Each rear wheel of a floor scrubber needs a cover that keeps dirty water off its outer bearing and retaining ring, and that a mechanic can push on and pull off by hand many times. The hub's end face is 88 mm across with a 52 mm bore; measured inward from that face, the bore has a groove of 53.6 mm diameter from 4 to 7 mm deep, the 25 mm axle ends at 4 mm, and the bearing's face lies at 10 mm. The tyre's side stands 11 mm outside the hub's face, and nothing may project beyond it; 800 covers a year, in wet and detergent.

Hands only, so the cap has to snap, and the groove is there for it. Acetal springs well and doesn't mind detergent. At 800 a year I turn it from rod and mill the skirt, which needs no mould.

A full ring would be too stiff to squeeze in, so the skirt is cut away to four fingers, 7 mm wide, 7 long and 1.2 thick. Their barbs stand 0.4 mm proud of the bore. Bending that far strains a finger by 1.5 x 1.2 x 0.4 / 4.8² = 3 %, which acetal should stand repeatedly, but not at a sharp corner at the finger's root, where the strain gathers. So that corner has a radius of 0.4 mm on the outside, which is the stretched side; the 0.5 mm chamfer at the bore's mouth clears it. With a radius of a third of the finger's thickness, the strain there is about 1.4 times as high, 4 %, less than half of what makes acetal yield. The barb slopes about 20 degrees going in and 29 coming out, so it lets go under a firm pull; the force is to be tested.

The disc, 104 mm across, covers the whole hub face and reaches beyond it. It is 6 mm thick and stays 5 mm inside the tyre's side. It is so wide for the hand that pulls it off: a disc of 84 mm would lie flat on a wider hub, with nothing to hook behind. Bending a finger takes about 7 x 1.2² x 2800 x 0.03 / (6 x 4.8) = 29 N, so at a friction of 0.2 the four barbs hold with about 4 x 29 x 0.85 = 100 N; wet fingertips, with a friction of perhaps 0.3, would have to pinch its edge with 100 / (2 x 0.3) = 170 N, more than most hands can. Round the hub the wheel is hollow, 21 mm deep, and its eight ribs lie 2 mm below the hub's face there; the edge of the 104 mm disc stands 8 mm out over the hollow, and four fingertips hook behind it between the ribs and pull with 100 / 4 = 25 N each. The fingers end 3 mm short of the bearing.

CAD program (OpenSCAD, mm):

```openscad
// Hub cap. Four fingers snap into the hub's groove; their barbs slope both ways, so it pushes on and pulls off. The hub's end face lies at z = -12, and z points outward.

$fn = 192;
eps = 0.01;

HUB_ENDS = [-70, -12];

SEAT_R = 51.98 / 2;  // 52 N7, for two 6205
CAP_GROOVE = [HUB_ENDS[1] - 7, HUB_ENDS[1] - 4];
CAP_BARB = 0.4;
CAP_NECK_R = SEAT_R - 0.1;
CAP_CATCH = [CAP_GROOVE[1] - 0.8, CAP_GROOVE[1] + 0.1];  // the barb's back slope
CAP_FINGER = [7, 1.2];  // a finger's width and thickness
CAP_SKIRT_R = CAP_NECK_R - CAP_FINGER[1];
CAP_DISC_R = 52;  // fingertips hook behind the disc's edge, out over the wheel's hollow
CAP_ROOT_R = 0.4;  // the radius eases the strain at a finger's root

CAP_SECTION = [
    [0, HUB_ENDS[1]],
    [CAP_SKIRT_R, HUB_ENDS[1]],
    [CAP_SKIRT_R, CAP_GROOVE[0]],
    [25.7, CAP_GROOVE[0]],
    [SEAT_R + CAP_BARB, CAP_CATCH[0] - 0.3],
    [SEAT_R + CAP_BARB, CAP_CATCH[0]],
    [CAP_NECK_R, CAP_CATCH[1]],
    for (a = [180:-10:90])
        [CAP_NECK_R + CAP_ROOT_R * (1 + cos(a)), HUB_ENDS[1] - CAP_ROOT_R * (1 - sin(a))],
    [CAP_DISC_R, HUB_ENDS[1]],
    [CAP_DISC_R, HUB_ENDS[1] + 3],
    [CAP_DISC_R - 3, HUB_ENDS[1] + 6],
    [0, HUB_ENDS[1] + 6]
];

module finger_gaps() {
    // the mill runs 0.1 into the disc, to clear the root's radius away between the fingers
    for (a = [0:90:270])
        rotate(a)
            translate([CAP_FINGER[0] / 2, CAP_FINGER[0] / 2, CAP_GROOVE[0] - eps])
                cube([SEAT_R, SEAT_R, HUB_ENDS[1] - CAP_GROOVE[0] + 0.1 + eps]);
}

module cap() {
    difference() {
        rotate_extrude() polygon(CAP_SECTION);
        finger_gaps();
    }
}

cap();
```
